Four cables run up the arm as one bundle, past two joints that keep moving them. At four places the bundle must be held to a machined face so that it neither slides nor chafes: behind the shoulder, twice on the lower arm, and at the elbow. One design for all four, 1,200 a year.

The cables lie in a split rubber grommet, 31 mm square and 20 mm long, which grips them once it is squeezed by 1 mm across. Each face has two M5 threads, 42 mm apart, with the grommet midway between them and the cables running square to the line through the threads. The threads are 10 mm deep at the shallowest place.

Allow 50 N of pull along the cables. Cables get replaced in the field, so the holder must come off without unplugging anything. Oil mist and metal dust are about.

A bridge over the grommet lets the cables be laid in first and held afterwards, with nothing threaded through. Its opening is 30 mm wide and 30 mm high, so a 31 mm grommet is squeezed by 1 mm both ways once the feet meet the face. The feet set the squeeze, not the fitter's arm.

Acetal stands oil and has no hard edge to cut a cable that rubs on it. The outline is milled from 20 mm plate, as long as the grommet, with 4 mm corners in the opening, which an 8 mm cutter can leave. It isn't laser-cut: acetal this thick cuts badly, burns with a flame that is hard to see, and gives off formaldehyde.

The legs are 12 mm wide, enough for M5 screws down their whole length. The heads are sunk 5 mm, so they don't catch passing cables. That leaves 30 mm under them, and an M5 × 40 screw uses the 10 mm of thread. The crown over the grommet is 5 mm thick, and the whole bridge 54 mm long and 35 mm high.

The part in OpenSCAD (millimetres):

```openscad
// Harness clamp.

$fn = 96;

// A bridge that squeezes a square split grommet onto a face
length = 54;
thickness = 20;
height = 35;
pitch = 42;
way = 30;

clearance = 5.5;    // M5
head = [9, 5];      // counterbore (d, depth)
corner = 2;
way_corner = 4;
eps = 1;

module oblong(u0, u1, v0, v1, radius) {
    offset(r = radius)
        offset(delta = -radius)
            translate([u0, v0])
                square([u1 - u0, v1 - v0]);
}

module clamp_blank() {
    difference() {
        oblong(-length / 2, length / 2, 0, height, corner);
        oblong(-way / 2, way / 2, -10, way, way_corner);
    }
}

// A counterbored through hole, its mouth at the origin and facing +z
module screw_hole() {
    translate([0, 0, -height - eps])
        cylinder(d = clearance, h = height + 2 * eps);
    translate([0, 0, -head[1]])
        cylinder(d = head[0], h = head[1] + eps);
}

module clamp_holes() {
    for (k = [-1, 1])
        translate([k * pitch / 2, height, thickness / 2])
            rotate([-90, 0, 0])
                screw_hole();
}

difference() {
    linear_extrude(thickness)
        clamp_blank();
    clamp_holes();
}
```
